The front bumper of an indoor robot slides back 8 mm when it touches something, on two rods. This part guides them. Datum: middle of its front face, on the base plate; y rearward.

- Steel rods: 7.9 mm, at x ±50, z 15, parallel, running without care in floor dust.
- Each has a collar of 11.5 mm whose front stops at y 30 with the bumper out; behind it a spring, 11 mm outside, fills the room up to a lid at y 72.
- The lid is held by two M4 screws at x ±35, z 15.
- Base plate: M4 threads at x ±20, y 12 and 60; 3 mm dowels at x ±36, y 36, standing about 6 mm proud.
- The bumper's back lands on the front face after 8 mm, with up to 400 N.
- Caster seats begin at x ±66, the motor driver at y 92.
- One per robot, 100 a year.

Both rods run in one piece, because two separate guides would have to be aligned at assembly. I saw it from acetal plate, 124 x 72 x 25 mm, and ream both bores in one set-up, so they are parallel as made. Acetal runs dry against steel, so there is no grease to collect dust.

Each bore is 8 mm over a length of 30 mm, then opens to a 12 mm pocket for collar and spring. The step between them is the bumper's front stop. Everything goes in from behind, and a small countersink at the mouth leads it in. The pocket leaves 4 mm of wall above.

The flat front face is the other stop. Spread over most of its 124 x 25 mm, 400 N stay well under 1 MPa.

The screw heads sit 2.5 mm deep. The dowels bring the block back to its place after service. The one at x 36 enters a blind hole of 3.02 mm, the one at x -36 a slot 3.02 mm wide, 4 mm long in x and 7.5 mm deep. Two round holes would have only 0.02 mm of play for the 72 mm between them, and over that length acetal grows about 0.006 mm per kelvin more than the aluminium base plate, so 3 K would use up the play and the block would bind on its dowels. The slot leaves 0.5 mm each way; 30 K ask for 0.2 mm.

The part in build123d (millimetres):

```python
"""Guide block. Both rods run in one dowelled block; rods and springs go in from behind."""

import math
from functools import cache
from build123d import *

GUIDE_X, GUIDE_Z = 50, 46
GUIDE_L, GUIDE_W, GUIDE_H = 72, 124, 25
GUIDE_BORE, GUIDE_BEARING, GUIDE_POCKET = 8, 30, 12
GUIDE_SCREW, GUIDE_SCREW_SINK, GUIDE_DOWEL_X = (20, 24), 2.5, 36
LID_SCREW_X = 35
ROD_SCREW_BORE = 8
BASE_Z, BASE_T = 23, 8
THREAD_L = {3: 7, 4: 10, 5: 12, 6: 14}  # blind threads
DOWEL_DEPTH = 7.5
DOWEL_SLIP = 3.02
DOWEL_SLOT_L = 4  # along x; acetal outgrows the aluminium base plate between the dowels
PITCH = {3: 0.5, 4: 0.7, 5: 0.8, 6: 1, 8: 1.25}
CLEAR = {3: 3.4, 4: 4.5, 5: 5.5, 6: 6.6, 8: 9}
LEAD_IN = 0.5
X, Y, Z = Vector(1, 0, 0), Vector(0, 1, 0), Vector(0, 0, 1)
SIDES = (1, -1)
BASE_TOP = BASE_Z + BASE_T


def tan(degrees):
    return math.tan(math.radians(degrees))


def four(dx, dy, x=0, y=0):
    """The corners of a rectangular pattern about x, y."""
    return [(x + s * dx, y + t * dy) for s in SIDES for t in SIDES]


def pair(dx, ys):
    """Points on both sides of the centre line, the left ones first."""
    return [(s * dx, y) for s in SIDES for y in ys]


def facing(point, way, x_dir=None):
    """A place at point whose z runs along way."""
    return Plane(point, x_dir=x_dir or (Y if abs(Vector(way).X) > 0.5 else X), z_dir=way).location


def upward(places, z):
    return [facing((x, y, z), -Z) for x, y in places]


def from_behind(places, y):
    """Places at x, z whose z runs to the rear."""
    return [facing((x, y, z), Y) for x, z in places]


GUIDE_SCREWS, GUIDE_DOWELS = four(*GUIDE_SCREW, y=GUIDE_L / 2), pair(GUIDE_DOWEL_X, [GUIDE_L / 2])


def turned(*profile):
    """A round part from its half section (r, z)."""
    with BuildPart() as part:
        with BuildSketch(Plane.XZ):
            Polygon(*profile, align=None)
        revolve(axis=Axis.Z)
    return part.part


@cache
def tapped(d, depth=None):
    """A blind tapped hole down from z = 0; its core hole goes three pitches further, and ends in the drill's point."""
    core, depth = (d - PITCH[d]) / 2, depth or THREAD_L[d]
    floor = depth + 3 * PITCH[d]
    return turned((0, 0), (0, -floor - core / tan(59)), (core, -floor), (core, -depth), (d / 2, -depth), (d / 2, 0))


@cache
def reamed(d):
    """A blind hole for a dowel, down from z = 0."""
    return turned((0, 0), (0, -DOWEL_DEPTH - d / 2 / tan(59)), (d / 2, -DOWEL_DEPTH), (d / 2, 0))


height = GUIDE_Z - BASE_TOP
with BuildPart() as block:
    Box(GUIDE_W, GUIDE_L, GUIDE_H, align=(Align.CENTER, Align.MIN, Align.MIN))
    with Locations(from_behind(pair(GUIDE_X, [height]), GUIDE_L)):
        CounterBoreHole(GUIDE_BORE / 2, GUIDE_POCKET / 2, GUIDE_L - GUIDE_BEARING)
        CounterSinkHole(GUIDE_POCKET / 2, GUIDE_POCKET / 2 + LEAD_IN, 1, counter_sink_angle=90)
    with Locations(from_behind(pair(LID_SCREW_X, [height]), GUIDE_L)):
        add(tapped(4), mode=Mode.SUBTRACT)
    with Locations([(x, y, GUIDE_H) for x, y in GUIDE_SCREWS]):
        CounterBoreHole(CLEAR[4] / 2, ROD_SCREW_BORE / 2, GUIDE_SCREW_SINK)
    with Locations(upward(GUIDE_DOWELS[:1], 0)):
        add(reamed(DOWEL_SLIP), mode=Mode.SUBTRACT)
    with BuildSketch():
        with Locations(GUIDE_DOWELS[1]):
            SlotOverall(DOWEL_SLOT_L, DOWEL_SLIP)  # points at the round hole
    extrude(amount=DOWEL_DEPTH, mode=Mode.SUBTRACT)

result = block.part
```
